The robot's battery leaves through a window in the rear wall of its plastic base cover. Behind that window we want a frame for the hatch to close against.

Heights are from the floor, x from the middle. The window is 220 mm wide, from 28 to 194 mm high, with 10 mm corners. The hatch fills it, flush with the wall's inner face, but for a notch 84 mm wide in its upper edge, which reaches down to 150 mm. Two latches at x ±82, height 156, have nuts 25.4 mm over corners behind the hatch, and cams that swing outward to x ±110 to grip the frame.

The battery with its pull strap is 184 mm wide. It slides out on a tray whose underside is at 31.5 mm. A switch and a charge socket at height 170, x ±18, must stay within reach.

The cover ends at 22 mm below, and a wooden deck starts at 199.8 mm above. Twelve a year, for indoor use; the only load is the latches' grip.

A flat ring does the job, laser-cut from 3 mm aluminium 5052, which needs no paint indoors. It has no screw holes: it is bonded to the inside of the wall, so no fastener shows outside. Of the frame itself, only a strip 84 mm wide and 8 mm high is seen, through the hatch's notch.

Outside it measures 260 × 175 mm, from 23 to 198 mm high. That fills nearly all the height between the cover's edge and the deck. The bond is only 4 to 5 mm wide above and below the window, so the 20 mm at each side does most of the holding.

The opening is 200 × 154.5 mm. At each side it leaves a 10 mm ledge for the hatch and the cams, and still clears the latch nuts by 5 mm. Its lower edge is at 31.5 mm, level with the tray's underside, so the battery slides out without meeting a step. The upper edge at 186 mm stays clear of switch and socket.

CAD program (OpenSCAD, mm):

```openscad
// Hatch frame, lying flat: y runs up the wall, and y = 0 is the cover's top, 215 above the floor.

$fn = 96;

base_top = 215;
base_window_r = 10;
hatch_frame_w = 260;
hatch_frame_z = [23, 198];
hatch_way_w = 200;
hatch_way_z = [31.5, 186];
base_hatch_t = 3;

eps = 0.01;

// A rounded rectangle on the cover's rear wall, between two heights above the floor.
module wall_outline(width, heights, radius) {
    translate([0, (heights[0] + heights[1]) / 2 - base_top])
        offset(r = radius)
            square([width - 2 * radius, heights[1] - heights[0] - 2 * radius], center = true);
}

difference() {
    linear_extrude(height = base_hatch_t)
        wall_outline(hatch_frame_w, hatch_frame_z, base_window_r);
    translate([0, 0, -eps])
        linear_extrude(height = base_hatch_t + 2 * eps)
            wall_outline(hatch_way_w, hatch_way_z, base_window_r / 2);
}
```
